Front skin of an indoor robot, 50 a year; it must come off without tools from below.

Seen from outside; x from the middle, z from the lower edge, depth from the front face.
- Body: 406 mm wide, corners R50. Side panels start at depth 88.5; a top plate lies at z 265.
- Fixing: M4 from above at x ±190, depth 74. The base plate's top lies at z -1, and two 4 mm pins stand in it at x ±49, depth 14.2.
- Corner lamps: openings 38 mm high at z 75, running 13 mm past each corner, for lenses 0.5 mm smaller all round.
- Ultrasonic eyes: 16 mm, x ±12, z 96.
- Drop sensors: x ±135, z 240, view 16 × 18 mm.
- Main switch: x 92, z 195, reached by fingers.
- Charging nose: 68 × 24 mm, z 24.
- Contact edge: M4 at x 0 and ±110, z 54; lead at x 45.
- Air for a 60 mm fan, left of the middle near the top.

Everything here is an opening in a wrapped wall, so one 2 mm sheet of aluminium 5052 does it. The laser cuts all openings flat, then the flanges are folded and both corners rolled to R50. White powder coat finishes it.

The wall is 265 mm high, and its wings run back 87.5 mm, leaving a 1 mm seam. A 252 mm flange stiffens the top edge. Relief cuts end the flanges, so the rolled corners stay free of folds.

The cover stands on its lower lip and slides home. The lip's flared notch, 102.4 mm wide, finds the two pins with 0.2 mm of play. A tab on each wing holds a clinched M4 nut, so both screws go in from above.

The switch gets a 44 mm hole for fingers. The nose opening has 0.8 mm of play all round, and 1 mm more in height for the cover's lift. Six slots of 70 × 4 mm give about 1,660 mm² for air.

The model, in FreeCAD:

```python
"""Front cover, with its outer face on y = 0 and its lower edge on z = 0.

The heights of lamps, sensors, switch, vents and contact edge are named from the floor, GROUND below that edge.
SWITCH_X and VENT_X are named as seen from inside.
"""

import math

import FreeCAD as App
import Part
from FreeCAD import Vector

UP = Vector(0, 0, 1)
FORE = Vector(0, 1, 0)


def pair(x, y=0):
    """Two points, left and right of the middle."""
    return [(-x, y), (x, y)]


CLEARANCE = {3: 3.4, 4: 4.5, 5: 5.5, 6: 6.6}
CLINCH_HOLE = {3: 4.2, 4: 5.4, 5: 6.4, 6: 8.7}
DOWEL = 4
SHEET, SHEET_BEND = 2, 2  # most folded aluminium
WIDTH, LENGTH, CORNER = 406, 556, 50
GROUND = 34
SKIRT = 265
CORNER_X, CORNER_Y = WIDTH / 2 - CORNER, LENGTH / 2 - CORNER
SEAM_Y, SEAM = 190, 1
WING = CORNER_Y - SEAM_Y - SEAM / 2
END_FLANGE, END_LIP, RELIEF, RELIEF_DEPTH = 252, 164, 2, 5  # a bend relief at each end of the flanges
FLANGE, FLANGE_HOLE, LIP = 20, 13, 12
COVER_DROP = 1  # a cover stands on the base plate by its lip, until screws from above draw it up by this
WING_TAB, WING_SCREW_Y, LIP_NOTCH, LIP_FLARE = 27, 204, 102.4, 5  # an end cover slides in, and the notch of its lip finds two dowels
SONAR_PITCH = 24
SONAR_HOLE = 16.5
FRONT_SONAR_Z = 130
SWITCH_X = -92
SWITCH_Z = 229
SWITCH_WAY = 44
VENT, VENT_X, VENT_Z, VENT_PITCH, VENTS = (70, 4), 90, 225, 9, 6
LOOKOUTS = pair(135, 274)
LOOKOUT_WAY = (16, 18)
EDGE_Z = 88
EDGE_SCREWS = (-110, 0, 110)
EDGE_LEAD_X = 45
EDGE_LEAD_HOLE = 8
LENS_Z = 109
LENS_HEIGHT = 38
LENS_TAIL = 13
LENS_ROUND = 7
BASE_TOP = GROUND - COVER_DROP
EAR = 3
BLOCK_NOSE = (68, 3.5, 24)
NOSE_PLAY = 0.8
CONTACT_Z = 25
NOSE_WAY, NOSE_WAY_Z = (BLOCK_NOSE[0] + 2 * NOSE_PLAY, BLOCK_NOSE[2] + 2 * NOSE_PLAY + COVER_DROP), BASE_TOP + CONTACT_Z + COVER_DROP / 2

# Turns that stand a flat profile up in the front wall and in the side walls
IN_FRONT = App.Rotation(Vector(1, 0, 0), 90)
IN_SIDE = App.Rotation(Vector(1, 1, 1), 120)


def rounded(width, height, radius):
    """A rectangle with round corners, centred on the origin."""
    x, y = width / 2 - radius, height / 2 - radius
    arcs = []
    for i, (cx, cy) in enumerate([(x, y), (-x, y), (-x, -y), (x, -y)]):
        circle = Part.Circle(Vector(cx, cy, 0), UP, radius)
        arcs.append(Part.ArcOfCircle(circle, i * math.pi / 2, (i + 1) * math.pi / 2))
    edges = []
    for before, arc in zip(arcs[-1:] + arcs[:-1], arcs):
        edges += [Part.makeLine(before.EndPoint, arc.StartPoint), arc.toShape()]
    return Part.Face(Part.Wire(edges))


def slot(width, height):
    """A slot with round ends, centred on the origin."""
    x, r = (width - height) / 2, height / 2
    return Part.Face(Part.Wire([
        Part.makeLine(Vector(-x, -r, 0), Vector(x, -r, 0)),
        Part.Arc(Vector(x, -r, 0), Vector(x + r, 0, 0), Vector(x, r, 0)).toShape(),
        Part.makeLine(Vector(x, r, 0), Vector(-x, r, 0)),
        Part.Arc(Vector(-x, r, 0), Vector(-x - r, 0, 0), Vector(-x, -r, 0)).toShape(),
    ]))


def opening(profile, x, y, z, turn=IN_FRONT):
    """A cutter through the wall at the given place."""
    cutter = profile.translated(Vector(0, 0, -2 * SHEET)).extrude(Vector(0, 0, 4 * SHEET))
    return cutter.transformed(App.Placement(Vector(x, y, z), turn).toMatrix())


def front_hole(d, x, z):
    return Part.makeCylinder(d / 2, 4 * SHEET, Vector(x, -2 * SHEET, z), FORE)


def plan_band(wall, depth):
    """A wall round one end of the body and both its corners; its outer face lies on y = 0."""
    middle = Vector(0, LENGTH / 2, 0)
    outer = rounded(WIDTH, LENGTH, CORNER).translated(middle).extrude(Vector(0, 0, SKIRT))
    inner = rounded(WIDTH - 2 * wall, LENGTH - 2 * wall, CORNER - wall).translated(middle).extrude(Vector(0, 0, SKIRT))
    end = Part.makeBox(2 * WIDTH, 2 * depth, 3 * SKIRT, Vector(-WIDTH, -depth, -SKIRT))
    return outer.cut(inner).common(end)


def cover_flange(length, depth, top):
    """Half the wall, with the flange on its upper or lower edge."""
    def point(y, inward):
        return Vector(-length / 2, y, SKIRT - inward if top else inward)

    bend = SHEET_BEND + SHEET
    outer_mid = bend - bend * math.sqrt(0.5)
    inner_mid = bend - SHEET_BEND * math.sqrt(0.5)
    section = Part.Wire([
        Part.makeLine(point(0, SKIRT / 2), point(0, bend)),
        Part.Arc(point(0, bend), point(outer_mid, outer_mid), point(bend, 0)).toShape(),
        Part.makeLine(point(bend, 0), point(depth, 0)),
        Part.makeLine(point(depth, 0), point(depth, SHEET)),
        Part.makeLine(point(depth, SHEET), point(bend, SHEET)),
        Part.Arc(point(bend, SHEET), point(inner_mid, inner_mid), point(SHEET, bend)).toShape(),
        Part.makeLine(point(SHEET, bend), point(SHEET, SKIRT / 2)),
        Part.makeLine(point(SHEET, SKIRT / 2), point(0, SKIRT / 2)),
    ])
    return Part.Face(section).extrude(Vector(length, 0, 0))


def lip_notch():
    half = LIP_NOTCH / 2
    return [(-half, LIP), (half, LIP), (half, LIP + DOWEL), (half + LIP_FLARE, FLANGE), (-half - LIP_FLARE, FLANGE), (-half, LIP + DOWEL)]


def end_cover(sonar_z):
    cover = plan_band(SHEET, CORNER + WING)
    # The upper flange, a tab on each wing, and the lip
    wings = [App.Placement(Vector(side * WIDTH / 2, LENGTH / 2 - WING_SCREW_Y, 0), App.Rotation(UP, side * 90)) for side in (-1, 1)]
    middle = [App.Placement()]
    for places, length, top in ((middle, END_FLANGE, True), (wings, WING_TAB, True), (middle, END_LIP, False)):
        for place in places:
            corner = Vector(-length / 2 - RELIEF, -FLANGE / 2, SKIRT * top - RELIEF_DEPTH)
            relief = Part.makeBox(length + 2 * RELIEF, FLANGE, 2 * RELIEF_DEPTH, corner)
            cover = cover.cut(relief.transformed(place.toMatrix()))
            cover = cover.fuse(cover_flange(length, FLANGE, top).transformed(place.toMatrix())).removeSplitter()
    cuts = [Part.makeCylinder(CLINCH_HOLE[4] / 2, 2 * SKIRT, wing.multVec(Vector(0, FLANGE_HOLE, 0))) for wing in wings]
    notch = [Vector(x, y, -SHEET) for x, y in lip_notch()]
    cuts.append(Part.Face(Part.makePolygon(notch + notch[:1])).extrude(Vector(0, 0, 2 * SHEET)))
    for cutter in cuts:
        cover = cover.cut(cutter)
    # Lamp openings: round ends in the flats, straight edges round the corners
    lens_z = LENS_Z - GROUND
    lens_end = rounded(2 * LENS_TAIL, LENS_HEIGHT, LENS_ROUND)
    for side in (-1, 1):
        x = side * (CORNER_X + CORNER / 2 + 1)
        size = CORNER + 2
        cover = cover.cut(Part.makeBox(size, size, LENS_HEIGHT, Vector(x - size / 2, -2, lens_z - LENS_HEIGHT / 2)))
        cover = cover.cut(opening(lens_end, side * CORNER_X, 0, lens_z))
        cover = cover.cut(opening(lens_end, side * WIDTH / 2, CORNER, lens_z, IN_SIDE))
    for x, z in pair(SONAR_PITCH / 2, sonar_z):
        cover = cover.cut(front_hole(SONAR_HOLE, x, z - GROUND))
    return cover.removeSplitter()


cover = end_cover(FRONT_SONAR_Z)
openings = [front_hole(SWITCH_WAY, -SWITCH_X, SWITCH_Z - GROUND)]
for i in range(VENTS):
    openings.append(opening(slot(*VENT), -VENT_X, 0, VENT_Z - GROUND + (i - (VENTS - 1) / 2) * VENT_PITCH))
openings.append(opening(rounded(*NOSE_WAY, EAR), 0, 0, NOSE_WAY_Z - GROUND))
for x, z in LOOKOUTS:
    openings.append(opening(rounded(*LOOKOUT_WAY, EAR), x, 0, z - GROUND))
for x in EDGE_SCREWS:
    openings.append(front_hole(CLEARANCE[4], x, EDGE_Z - GROUND))
openings.append(front_hole(EDGE_LEAD_HOLE, EDGE_LEAD_X, EDGE_Z - GROUND))
for cutter in openings:
    cover = cover.cut(cutter)

result = cover.removeSplitter()
Part.show(result)
```
